Cartons of up to 20 kg roll along a conveyor at 15 m/min and must halt at its front end. They hit a steel tube, 30 mm deep and 20 mm high, that lies across the whole bed. Your part carries this tube and closes the end of the bed below it.

Datum: the bed's centre line and its underside. The bed is 490 mm wide, and its side rails are 140 mm high. The tube's underside is at 140 mm. Four M6 threads face forward, 165 mm to each side, at heights of 28 and 113 mm. The part must come off so that the rollers can be reached. It faces the robot, and operators' hands come near it. Our deburring tumbler takes pieces up to 300 mm. 200 a year.

A carton arrives with ½ × 20 × 0.25² = 0.6 J, which is a light knock. A flat plate of 3 mm S235 is enough, with the tube welded along its top edge. The tube stiffens that edge and spreads the knock across the width.

The plate is 490 × 140 mm, the same as the end of the bed, so it covers both rails' open ends and everything between them. Four 6.6 mm holes match the threads. The upper pair sits 27 mm below the top edge, close under the point where cartons push. Four screws free the whole stop.

It is cut by laser and has no bends. The lower corners have a 3 mm radius; the upper ones stay square under the tube. The plate is too wide for tumbling, so its edges are brushed to a 0.3 mm break before welding and powder coating.

The model, in FreeCAD:

```python
"""End stop."""

import FreeCAD as App
import Part
from FreeCAD import Vector

CLEAR = {3: 3.4, 4: 4.5, 5: 5.5, 6: 6.6, 8: 9, 10: 11, 12: 13.5, 16: 17.5}
EDGE_BREAK = 0.3  # on cut edges that a hand meets
SHORT_EDGE = 7  # shorter edges and round holes are brushed too, but drawn square
BED_W = 490
BED_Z = 587
BED_RAIL_H = 140
END_T = 3
END_X = 165
END_ZS = (615, 700)
END_SCREWS = [(x, z) for x in (-END_X, END_X) for z in END_ZS]


def cut_edges(part):
    """The square edges of outline and windows."""
    return [e for e in part.Edges if e.Length > SHORT_EDGE and len(e.Vertexes) == 2]


def end_stop_blank():
    """z = 0 is its outer face, y the height above the floor."""
    half = BED_W / 2
    plate = Part.makeBox(BED_W, BED_RAIL_H, END_T, Vector(-half, BED_Z, 0))
    corners = [
        e for e in plate.Edges
        if abs(e.CenterOfMass.y - BED_Z) < 1e-3 and abs(e.CenterOfMass.z - END_T / 2) < 1e-3
    ]
    plate = plate.makeFillet(3, corners)
    holes = [Part.makeCylinder(CLEAR[6] / 2, END_T + 2, Vector(x, y, -1)) for x, y in END_SCREWS]
    return plate.cut(Part.makeCompound(holes))


blank = end_stop_blank()

result = blank.makeChamfer(EDGE_BREAK, cut_edges(blank))
Part.show(result)
```
